- White front panel of a humanoid's torso, with a strap up to each shoulder. It is seen close up, gets knocked by visitors, and comes off for service.
- Datum: mid-torso at the hip roll axes; y back, z up.
- Flush with its neighbours' skin. Half width and front: 152, -111 at z = 180; 164, -127 at 340; 167, -120 at 470; 141, -69 at 577.
- Side panels meet it at x = ±78 (z = 208), ±102 (297), ±131 (390) and ±137 from 470 up. It ends at z = 136 below and at y = -26 behind.
- A separate bib fills the middle above z = 456: ±84 there, ±98 at 520.
- Frame: side plates with outer faces at x = ±115 and M3 threads at y = -54, z = 380 and 450, reached from the side. The bulkhead on their front edges, y = -65 to -62, stands out to x = ±116.5, with a notch 24 high centred on each thread's level.
- Electronics and their cables behind reach forward to y = -86.
- 100 a year, no moulds.

At 100 a year without moulds, a panel this large and curved is a job for the printer. I print it in ABS, leaning 27 degrees, then sand and paint it white.

The wall is 2.4 mm and follows the torso's skin, so the panel stays flush with its neighbours and far ahead of the electronics. The bib's opening turns the upper part into two straps.

No screw should show in front. Four tabs, 4 mm thick and 20 high, therefore run back from the inside of the wall to the outer faces of the side plates, where M3 screws enter from the side.

Each strap has a small round dimple near its top, the print of a ball of 5 mm radius. The wall bulges inward behind it and keeps its 2.4 mm. A slot of 72 x 9 crosses the chest just below the bib.

The model, in CadQuery:

```python
"""Chest shield. The white shield, from the shoulder straps down to the pelvis. Behind each strap's dimple the wall bulges inward, and keeps its thickness."""

import math
import cadquery as cq

CLEAR = 3.4  # M3, ISO 273, medium
SIDE_OUT = 115
TAB_H = 20
WALL = 2.4
SEAM = 0.6
TORSO_ROWS = ((110, 146, -99, 100, 3), (180, 152, -111, 104, 3), (260, 159, -121, 108, 3), (340, 164, -127, 110, 3), (420, 165, -127, 110, 3), (470, 167, -120, 108, 3),
              (520, 169, -103, 99, 3), (550, 163, -89, 87, 3), (577, 141, -69, 70, 3), (593, 118, -52, 54, 3), (600, 100, -38, 40, 3))
SHIELD_EDGE = ((62, 136, 24), (78, 208), (102, 297, 300), (131, 390, 250), (137, 470, 200), (137, 620))
BIB_EDGE = ((84, 456, 36), (98, 520, 200), (111, 620))
SHIELD_PARTING = -26
SHIELD_TILT = -27  # as it stands in the printer
CHEST_SLOT = (72, 9, 443)
STRAP_DIMPLE = (130, -51, 574, 5)  # centre and radius of the ball that leaves it
SHIELD_BOLTS = ((-54, 380), (-54, 450))  # y, z
GRIP = 4


def outline(*corners):
    """A polygon in the parting plane; a third number rounds that corner."""
    points = [cq.Vector(c[0], c[1]) for c in corners]
    path = cq.Workplane("XZ", origin=(0, SHIELD_PARTING - SEAM / 2, 0))
    for k, (c, here, before, after) in enumerate(zip(corners, points, points[-1:] + points, points[1:] + points)):
        r, a, b = (*c, 0)[2], (before - here).normalized(), (after - here).normalized()
        half = a.getAngle(b) / 2
        back = r / math.tan(half)
        start = here + a * back
        path = (path.lineTo if k else path.moveTo)(start.x, start.y)
        if r:
            path = path.threePointArc(here + (a + b).normalized() * (r / math.sin(half) - r), here + b * back)
    return path.close()


def mirrored(half):
    """The corners of a symmetric outline from those of its right half, bottom to top."""
    return [*half, *[(-c[0], *c[1:]) for c in reversed(half) if c[0]]]


def section(z, half, front, back, n):
    """A superellipse across z, as a front and a back curve."""
    edges, mid = [], (front + back) / 2
    for depth in (back - mid, front - mid):
        turns = [k * math.pi / 400 for k in range(401)]
        fine = [cq.Vector(half * math.copysign(abs(math.cos(t)) ** (2 / n), math.cos(t)), mid + depth * (abs(math.sin(t)) ** (2 / n) if 0 < k < 400 else 0), z) for k, t in enumerate(turns)]
        run = [0]
        for a, b in zip(fine, fine[1:]):
            run.append(run[-1] + (b - a).Length)
        points = [fine[0]]
        for k in range(1, 12):
            s = run[-1] * k / 12
            i = sum(length <= s for length in run) - 1
            points.append(fine[i] + (fine[i + 1] - fine[i]) * ((s - run[i]) / (run[i + 1] - run[i])))
        points.append(fine[-1])
        tangents = [cq.Vector(0, math.copysign(run[-1] / 12, way * depth), 0) for way in (1, -1)]
        edges.append(cq.Edge.makeSpline(points, tangents, parameters=list(range(13)), scale=False))
    return cq.Wire.assembleEdges(edges)


def even(rows):
    """Rows at even steps, on curves that pass through the given ones and never overshoot them."""
    steps = [math.hypot(b[0] - a[0], max(abs(v - u) for u, v in zip(a[1:4], b[1:4]))) for a, b in zip(rows, rows[1:])]
    rates = [[(v - u) / h for u, v in zip(a, b)] for a, b, h in zip(rows, rows[1:], steps)]
    slopes = [rates[0], *([2 * p * q / (p + q) if p * q > 0 else 0 for p, q in zip(a, b)] for a, b in zip(rates, rates[1:])), rates[-1]]
    out, count = [], min(max(round(sum(steps) / 10), 8), 32)
    for i in range(count):
        s, k = i * sum(steps) / (count - 1), 0
        while k < len(steps) - 1 and s > steps[k]:
            s, k = s - steps[k], k + 1
        t, h = s / steps[k], steps[k]
        out.append([(1 + 2 * t) * (1 - t) ** 2 * a + t * (1 - t) ** 2 * h * p + t * t * (3 - 2 * t) * b + t * t * (t - 1) * h * q for a, b, p, q in zip(rows[k], rows[k + 1], slopes[k], slopes[k + 1])])
    return out


def skin(rows, wall=0.0):
    """A smooth solid through rows; with wall, the room inside it, open at the bottom and closed at the top."""
    rows = list(rows)
    if wall:
        near = [(rows[max(k - 1, 0)], rows[min(k + 1, len(rows) - 1)]) for k in range(len(rows))]
        rows = [(r[0], *(r[i] + way * wall * math.hypot(1, (b[i] - a[i]) / (b[0] - a[0])) for i, way in ((1, -1), (2, 1), (3, -1))), r[4]) for r, (a, b) in zip(rows, near)]
        rows[0] = (rows[0][0] - 0.2, *rows[0][1:])
        rows[-1] = (rows[-1][0] - wall, *rows[-1][1:])
    return cq.Workplane(obj=cq.Solid.makeLoft([section(*r) for r in even(rows)]))


mid_wall = skin(TORSO_ROWS, WALL / 2)

# The torso's shell, within the shield's outline
reach = 200 + SHIELD_PARTING - SEAM / 2
view = outline(*mirrored(SHIELD_EDGE)).extrude(reach).cut(outline(*mirrored(BIB_EDGE)).extrude(reach))
upright = skin(TORSO_ROWS).cut(skin(TORSO_ROWS, WALL)).intersect(view)

wide, high, z = CHEST_SLOT
upright = upright.cut(cq.Workplane("XZ", origin=(0, 0, z)).slot2D(wide, high).extrude(200))

# Strap dimples, with the bulges behind them
x, y, z, r = STRAP_DIMPLE
dimples = cq.Workplane("XY").pushPoints([(x, y, z), (-x, y, z)])
upright = upright.union(dimples.sphere(r + WALL).intersect(mid_wall)).cut(dimples.sphere(r))

# Tabs that reach from the shield's wall to the outer faces of the side plates
tabs = (
    cq.Workplane("YZ", origin=(SIDE_OUT, 0, 0))
    .pushPoints([(v + (7 - 80) / 2, w) for v, w in SHIELD_BOLTS])
    .rect(80 + 7, TAB_H)
    .pushPoints(SHIELD_BOLTS)
    .circle(CLEAR / 2)
    .extrude(GRIP)
    .mirror("YZ", union=True)
)
upright = upright.union(tabs.intersect(mid_wall))

result = upright.rotate((0, 0, 0), (1, 0, 0), SHIELD_TILT)
```
